- Purpose: hold two wire pairs still where they leave a twisting run through a robot joint, so that no pull reaches their plug.
- The pairs run side by side, 1.8 mm to each side of the joint's axis. Depending on the joint they are 1.6 to 2.4 mm thick, with slippery FEP insulation.
- They pass midway between a circuit board and a metal cover, 6 mm apart.
- The cover is 1 mm thick and has a slot 5.1 mm wide across the wires and 3.1 mm long along them.
- Along the wires there is room from 4.5 mm (edge of the board's hole) to 9.4 mm (the plug) from the axis.
- It must go in without tools before the cover is screwed on, and bear up to 100 °C beside the electronics.
- The wires' contacts are latched into the plug only after the wires are threaded through the grip.
- 3,000 pieces a year.

Closing the cover can do the clamping, so the grip needs no fastener. It is a rubber block 6.6 mm high in a 6 mm gap, squeezed by 9%. Two 1.5 mm holes, 3.6 mm apart, are smaller than even the thinnest pair, so the rubber grips the slippery insulation all round before the cover adds its squeeze.

A tongue 5 mm wide and 1.5 mm long stands in the cover's slot and takes the pull along the wires. The block is 3 mm thick, which fits both the slot and the room before the plug. Its width of 11.5 mm leaves over 3 mm of rubber outside each hole.

Silicone keeps its spring at 100 °C. The outline is the same right through, so the grip is cut by water jet from 3 mm sheet with its holes, and needs no mould. A die would not do: the holes are only half as wide as the sheet is thick, and soft rubber gives way under so small a punch. The corners are rounded to 0.5 mm.

CAD program (build123d, mm):

```python
"""Small cover grip."""

from types import SimpleNamespace as Sizes
from build123d import *

LAND = 2.5
EIGHT_SCREWS = [[side * angle for angle in (22.5, 67.5, 112.5, 150) for side in (1, -1)]] * 2
FLANGE_T = 6
HAT_T = 1.5
HOUSING_FLANGE_T = 3
BEARING_W = 4
WINDING = 3
STAR_T = 1.2
SPIGOT = 5
BOARD_T = 1.6
COVER_POST = 6
SKIRT = 0.6
GEAR_KEY = 6
ROTOR_KEY = 12
CAM_LIP = 0.6
DISC_LIP = 0.5
ENCODER_T = 2
ENCODERS_APART = 1
WAVE_FITTED = 0.8
GRIP_T, GRIP_W, GRIP_SQUEEZE, GRIP_TONGUE, BUS_PINCH = 3, 11.5, 0.6, (5, 1.5), 1.5  # the rubber grips at both ends of a harness's twisting length
CONNECTOR = (7.5, 11, 5.5)
STAR_GAP = 1.5
LINING_T = 0.5
PRESSURE_T = 1.5
SLIM_SOLENOID = Sizes(name="Small brake", thread=4, body=6, long=9, flats=5, pin=2, eye=7, plug=(8, 20), grams=(2.1, 0.3))


def module(**sizes):
    """One size of joint module, with the levels of its stack from the output flange back to the cover."""
    m = Sizes(**sizes)
    m.screw_z = LAND + m.band / 2
    m.spline, m.top = m.screw_z - FLANGE_T / 2, m.screw_z + FLANGE_T / 2
    m.collar = -m.spline - 0.9
    m.nose = m.spline - 2
    m.tip = m.nose - BEARING_W - 0.4 - CAM_LIP
    m.cam_back = m.tip - 0.7 - GEAR_KEY
    m.face = -m.ring - HAT_T
    m.pilot, m.hat_seal, m.track = m.gear - 2 * SKIRT, m.gear_circle - m.screw - 2, m.shaft - 1
    m.seat_z = m.face - HOUSING_FLANGE_T - 5.5  # the shell is bored past the gear screws' heads
    m.wall_z = m.face - 3.2
    m.seal_z = m.wall_z + BEARING_W
    m.stack_front = m.face - 7
    m.stack_back = m.stack_front - m.stack
    m.wheel_z = m.stack_back - WINDING - STAR_GAP
    m.hub_back = m.wheel_z + LINING_T + PRESSURE_T + m.spring_fitted
    m.lining_z = m.wheel_z - STAR_T - LINING_T
    m.rear_z = m.stack_back - 7.5
    m.wave_z = m.rear_z - BEARING_W - WAVE_FITTED
    m.floor = m.rear_z - SPIGOT - 1
    m.tail = m.floor - m.encoder_rim
    m.magnet_z = m.tail - DISC_LIP - ENCODERS_APART - m.encoder_rim + ENCODER_T
    m.tube_end = m.magnet_z - ENCODER_T - 0.5
    m.board_z = m.floor - m.chamber
    m.cover_z = m.board_z - BOARD_T - COVER_POST
    m.post_circle = m.rear - 4.5
    m.keys = ((m.tube_bearing, m.cam_back + GEAR_KEY / 2, GEAR_KEY), (m.shaft, m.wheel_z + 0.2 + ROTOR_KEY / 2, ROTOR_KEY))  # the rotor's key drives the spacer too
    m.bend = 3 * m.power + 0.2
    m.wire_z = m.board_z - BOARD_T - 3
    m.out_x, m.in_x = m.bend + 2, -m.eye / 2 - 2 - CONNECTOR[0]
    m.grip_x, m.grip_well, m.bridge = m.out_x - GRIP_T - 0.2, m.hollow + 5, m.leads - 4.5
    return m


SMALL = module(name="Small", shell=57, wall=3.2, band=6, size=14, ratio=80, rated=10, peak=28, speed=225, amps=(2.6, 7.3), gear=50, flex=36, race=41, roller=1.5, ring=15, seat=12.5,
               screw=2, gear_screws=(8, 0), gear_circle=45, output_screws=8, output_circle=43.5, radial=(2.5, 6, 2.2), ear_screw=(3, 8), ear_dowel=3, ear_circle=26, web=3, ear_grip=3, housing=41, stator=38, air_gap=24, stack=9,
               shaft=17, bearing=23, tube=10, tube_bearing=15, hollow=7, way_y=1.8, rear=43, brake=14.5, spring=(0.2, 0.7, 32), spring_fitted=0.4, leads=17.2, disc=22, magnet=15, board=47, eye=12, power=2.4,
               radial_at=EIGHT_SCREWS, wave=(0.4, 3, 23), sensor_at=138, pinch=1.5, solenoid=SLIM_SOLENOID, brake_at=65, motor_head_at=225, posts_at=90, chamber=5.5, encoder_rim=1, board_eye=9)
HERE = Location()


def level(z):
    return Pos(0, 0, z)


def rod(d, z0, z1, places=(HERE,), mode=Mode.ADD):
    with Locations(*[place * level((z0 + z1) / 2) for place in places]):
        Cylinder(d / 2, abs(z1 - z0), mode=mode)


def bore(d, z0, z1, places=(HERE,)):
    rod(d, z0, z1, places, Mode.SUBTRACT)


def grip_holes(m):
    """Diameter and y; each is smaller than the pair that it holds."""
    return [(m.pinch, m.way_y), (BUS_PINCH, -m.way_y)]


def cover_grip_outline():
    """X runs from the cover to the board, which squeeze it; the tongue stands in the cover's slot. Each corner with its radius."""
    x, (wide, long) = (COVER_POST + GRIP_SQUEEZE) / 2, GRIP_TONGUE
    half = [(x, GRIP_W / 2), (-x, GRIP_W / 2), (-x, wide / 2), (-x - long, wide / 2)]
    return [(a, b, 0.5) for a, b in half] + [(a, -b, 0.5) for a, b in half[::-1]]


m = SMALL

with BuildPart() as grip:
    with BuildSketch() as outline:
        Polygon(*[corner[:2] for corner in cover_grip_outline()], align=None)
        fillet(outline.vertices(), cover_grip_outline()[0][2])
    extrude(amount=GRIP_T)
    for d, y in grip_holes(m):
        bore(d, 0, GRIP_T, [Pos(0, y)])

result = grip.part
```
